Six of these posts hold the roof of a small aircraft 20 mm above its deck, so we need 60,000 a year. An M3 screw enters each end: up to 6 mm from below and 6 mm from above. The roof carries a strapped-on load that reaches 103 N in a hard climb; assume that one post takes all of it.

At the nose, the camera's mount comes within 2.5 mm of the post's axis, and the post mustn't touch it. Every gram counts. The posts are in sight and exposed to damp air.

The nearest neighbour is 2.5 mm from the axis, so I make the post 4.5 mm in diameter, which leaves 0.25 mm. That is thin round an M3 thread: the wall is 0.75 mm at the thread's outside diameter. Aluminium 6061-T6 holds the thread there at a third of steel's mass.

Even with the full 103 N on one post, the thinnest ring, at the end faces where the chamfers leave 4.1 mm outside, has π/4 × (4.1² − 3²) = 6.1 mm², so the stress is about 17 MPa.

The post is turned from bar, with both end faces square to the axis, since they set the 20 mm gap. Each end has 7 mm of full thread for 6 mm of screw, and the drill runs on to 9.35 mm at its point. The two holes leave 1.3 mm of solid metal between them. Small 0.2 mm chamfers break the edges, and anodising protects the surface.

The model, in FreeCAD:

```python
"""Short standoff."""

import FreeCAD as App
import Part
from FreeCAD import Vector

BAY_H = 20
POST_D = 4.5
POST_THREAD = 8

length = BAY_H

post = Part.makeCylinder(POST_D / 2, length)
post = post.makeChamfer(0.2, [e for e in post.Edges if isinstance(e.Curve, Part.Circle)])

hole = Part.makeCylinder(1.5, POST_THREAD - 1).multiFuse([
    Part.makeCylinder(1.25, 1.6, Vector(0, 0, POST_THREAD - 1)),
    Part.makeCone(1.25, 0, 0.75, Vector(0, 0, POST_THREAD + 0.6)),
])
for end in (hole, hole.rotated(Vector(0, 0, length / 2), Vector(1, 0, 0), 180)):
    post = post.cut(end)

result = post.removeSplitter()
Part.show(result)
```
